Each wing of a plug-in flying wing slides onto a spar and must then be locked by hand. This piece is fixed in the wing's root and reaches into the body, where a thumb screw holds it.

Put the datum on the screw's axis, at the top face of the body's holder, with x outboard. The M4 screw is nylon; it comes up from below, and its tip reaches z = 5. The slot in the body is 15 mm wide and leaves 5.6 mm of height above the holder. The wing seam is at x = 22.6. Behind it, from x = 21 to 41, the wing has a solid foam block 31 mm wide that can be recessed to suit.

The wing weighs 150 g and sees 10 g in a rough landing, so 15 N along the spar. Owners lock and unlock it for every outing. 20,000 a year.

Two things decide this piece: a thread that survives being used on every outing, and a grip in foam. It's injection-moulded ABS, a plate 14 mm wide and 3.5 mm thick, 38 mm from the screw's axis to its outer end.

At that end it widens to 26 mm over the last 7 mm. The T hooks behind foam with two shoulders of 6 × 3.5 mm. Without glue, 15 N would make 0.36 MPa there, and airframe foam of 30 g/l crushes at about 0.2 MPa, so the tongue must be glued in. Its top face has about 300 mm² in the wing, where 15 N makes only 0.05 MPa of shear; the shoulders are a second hold.

A thread in ABS would wear, so a brass M4 heat-set insert goes into a 5 mm hole. The insert is 4 mm long, more than the plate's thickness, so a 10 mm boss raises the plastic round it to 5 mm. That still passes under the 5.6 mm roof.

The inner end is round, and the lower edges have a 0.8 mm chamfer that leads the tongue onto the holder as the wing slides home.

CAD program (CadQuery, mm):

```python
"""Wing tongue."""

import cadquery as cq

DRAFT = 1
TONGUE_L, TONGUE_W, TONGUE_T, TONGUE_BOSS, TONGUE_LEAD, ANCHOR_L, ANCHOR_W = 38, 14, 3.5, 5, 0.8, 7, 26
INSERT_D = 5

anchor = (
    cq.Workplane("XY")
    .center(TONGUE_L - ANCHOR_L / 2, 0)
    .rect(ANCHOR_L, ANCHOR_W)
    .extrude(TONGUE_T)
    .edges("|Z")
    .fillet(2)
)

tongue = (
    cq.Workplane("XY")
    .circle(TONGUE_W / 2)
    .extrude(TONGUE_T)
    .union(cq.Workplane("XY").box(TONGUE_L, TONGUE_W, TONGUE_T, centered=(False, True, False)))
    .union(anchor)
    .faces("<Z")
    .edges()
    .chamfer(TONGUE_LEAD)  # leads it onto the holder
)

boss = cq.Workplane("XY").circle(INSERT_D).extrude(TONGUE_BOSS, taper=DRAFT)
insert_hole = cq.Workplane("XY").circle(INSERT_D / 2).extrude(TONGUE_BOSS, both=True)  # for an M4 heat-set insert

result = tongue.union(boss).cut(insert_hole)
```
